- Closes the open rear of a sheet-metal hood over a bank of solenoid valves. It comes off together with the hood.
- Datum: the hood's top face and its rear edge, on the centre line.
- Inside, the hood is 313.9 mm wide. Its ends are 3 mm thick and reach 95 mm below the top. The bends under the roof are 7 mm in outside radius.
- Each end has two 6.6 mm holes for M6 screws from outside: 26 mm ahead of the rear edge, 20 and 82 mm below the top.
- The valves' coils end 12 mm ahead of the rear edge.
- Rain, mud and knocks; no other load.
- 40 a year.

The screws come in through the hood's ends, so the back needs a surface behind each end. A shallow channel gives both: a rear wall, with a flange bent forward at each side. It is 3.04 mm S355, laser cut, bent twice and painted.

Over its flanges it is 313.9 mm wide, the hood's inside width, so the screws pull the two together without bending the ends. The rear wall is flush with the hood's edge, which leaves 9 mm to the coils.

The flanges are 45 mm deep, so the holes lie 19 mm from their front edges. They are tapped M6 in the sheet itself. Three turns of thread are enough for a cover, and no loose nuts are needed inside.

At the flanges, the top edge stops 8 mm below the hood's top, clear of its bends. At that height all along, it would leave a 5 mm slot under the 3 mm roof, across the whole rear, where rain and mud get in. So the rear wall rises 4 mm higher over its middle 296 mm, which lies between the bends; 1 mm of play stays under the roof. Only at the two corners, over the bends, does a gap 9 mm wide and 5 mm high stay open. The bottom edge is level with the hood's.

The part in FreeCAD (millimetres):

```python
"""Hood back.

The origin lies on the hood's centre line, 112 mm ahead of its rear edge and 51.5 mm below its top, at half the flanges' height.
y runs backward and z up. The screws' z is given from the hood's top.
"""

import FreeCAD as App
import Part
from FreeCAD import Vector

T3 = 3.04
HOOD = (320, 224, 95)
HOOD_RADIUS = 4
HOOD_BACK_FLANGE, HOOD_BACK_SCREWS = 45, [(86, -20), (86, -82)]  # in each end, as (y, z)
HOOD_BACK_THREAD = 6
HOOD_BACK_RISE = (296, 4)  # width and height of the rear wall's rise between the bends; 1 mm stays under the hood's roof

HOOD_BEND = HOOD_RADIUS + T3
HOOD_BACK_HALF, HOOD_BACK_TOP = (HOOD[0] - 3 * T3) / 2, -HOOD_BEND - 1
HOOD_BACK_Z = (HOOD_BACK_TOP - HOOD[2]) / 2


def block(half, rear, radius):
    """A block from the flanges' front edges to rear, with its two upright rear edges rounded."""
    front, top = HOOD[1] / 2 - HOOD_BACK_FLANGE, HOOD_BACK_TOP - HOOD_BACK_Z
    box = Part.makeBox(2 * half, rear - front, 2 * top, Vector(-half, front, -top))
    edges = [e for e in box.Edges if abs(e.CenterOfMass.z) < 0.01 and e.CenterOfMass.y > rear - 0.01]
    return box.makeFillet(radius, edges)


outside = block(HOOD_BACK_HALF + T3 / 2, HOOD[1] / 2, HOOD_BEND)
inside = block(HOOD_BACK_HALF - T3 / 2, HOOD[1] / 2 - T3, HOOD_RADIUS)
back = outside.cut(inside)

# closes the slot under the roof
rise = Part.makeBox(HOOD_BACK_RISE[0], T3, HOOD_BACK_RISE[1],
                    Vector(-HOOD_BACK_RISE[0] / 2, HOOD[1] / 2 - T3, HOOD_BACK_TOP - HOOD_BACK_Z))
back = back.fuse(rise).removeSplitter()

for y, z in HOOD_BACK_SCREWS:
    back = back.cut(Part.makeCylinder(HOOD_BACK_THREAD / 2, HOOD[0], Vector(-HOOD[0] / 2, y, z - HOOD_BACK_Z), Vector(1, 0, 0)))

result = back
Part.show(result)
```
